A pinion drives a large toothed ring on an underwater tool carriage. Its shaft needs a housing that carries it through the carriage plate.

Distances count from the plate's front face, forward positive.
- Plate: 20 mm thick, bored 58 mm, with four M5 threads on a 72 mm circle.
- Shaft: two 25 mm journals for 6005 bearings (47 mm outside, 12 wide), and a 30 mm shoulder from +20.
- Pinion teeth from +26 to +50. Rated tooth load 1.33 kN, peak 2.66 kN.
- Belt pulley behind: its 30 mm hub starts at −28.2, its 82 mm flange at −35.2.
- A track ring of 235 mm radius turns between +6 and +26, its axis 270 mm from the shaft's. The toothed ring's back is at +26.
- Wet with sea water between jobs; 48 rpm.
- Two per machine, eight a year.

The pinion overhangs, so the two bearings should stand as far apart as the neighbours allow. The housing runs from −28, just ahead of the pulley's hub, to +20, short of the toothed ring. With a bearing at each end, their middles are 36 mm apart. The pinion's middle is 24 mm beyond the front one, which then carries 1.33 × 60/36 = 2.2 kN from the teeth at rated load.

Everything is round, so it is turned from 6061-T6 bar. The body is 57.95 mm across, which slips into the plate's bore and leaves 5.5 mm of wall round the bearings. Its nose passes the track ring with 6 mm to spare. The 40 mm bore between the seats leaves a shoulder for each outer ring.

An 84 mm flange, 8 mm thick, lies on the back of the plate with four M5 screws. Their heads end 2 mm short of the pulley's flange.

The part in OpenSCAD (millimetres):

```openscad
// Pinion housing.

$fn = 180;

CARRIAGE_T = 20;
HOUSING_D = 58;
HOUSING_OUT = 20;
HOUSING_FLANGE = [84, 8];  // diameter, thickness
HOUSING_PCD = 72;
CLEAR_M5 = 5.5;
BEARING_6005 = [25, 47, 12];  // bore, outside, width
LEAD_IN = 0.5;
PLAY = 0.05;
CHAMFER = 1;
BORE_D = 40;
eps = 0.01;

HOUSING_BACK = -CARRIAGE_T - HOUSING_FLANGE[1];

outside = BEARING_6005[1];
width = BEARING_6005[2];

module bolt_circle(d, first = 45) {
    for (k = [0:3])
        rotate([0, 0, first + 90 * k])
            translate([d / 2, 0, 0])
                children();
}

module drilled(d, depth) {
    translate([0, 0, -depth])
        cylinder(d = d, h = depth + eps);
}

// A fitting bore with its lead-in.
module seat(d, depth) {
    drilled(d, depth);
    translate([0, 0, -1])
        cylinder(r1 = d / 2 + LEAD_IN - 1, r2 = d / 2 + LEAD_IN + eps, h = 1 + eps);
}

// The turned outside: flange and chamfered spigot.
module body() {
    flange_r = HOUSING_FLANGE[0] / 2;
    spigot_r = (HOUSING_D - PLAY) / 2;
    rotate_extrude()
        polygon([
            [0, HOUSING_BACK],
            [flange_r, HOUSING_BACK],
            [flange_r, -CARRIAGE_T],
            [spigot_r, -CARRIAGE_T],
            [spigot_r, HOUSING_OUT - CHAMFER],
            [spigot_r - CHAMFER, HOUSING_OUT],
            [0, HOUSING_OUT]
        ]);
}

module housing() {
    difference() {
        body();

        translate([0, 0, HOUSING_BACK - eps])
            cylinder(d = BORE_D, h = HOUSING_OUT - HOUSING_BACK + 2 * eps);

        // A bearing seat at each end
        translate([0, 0, HOUSING_OUT])
            seat(outside, width);
        translate([0, 0, HOUSING_BACK])
            mirror([0, 0, 1])
                seat(outside, width);

        // Flange bolts
        translate([0, 0, -CARRIAGE_T])
            bolt_circle(HOUSING_PCD)
                drilled(CLEAR_M5, HOUSING_FLANGE[1] + eps);
    }
}

housing();
```
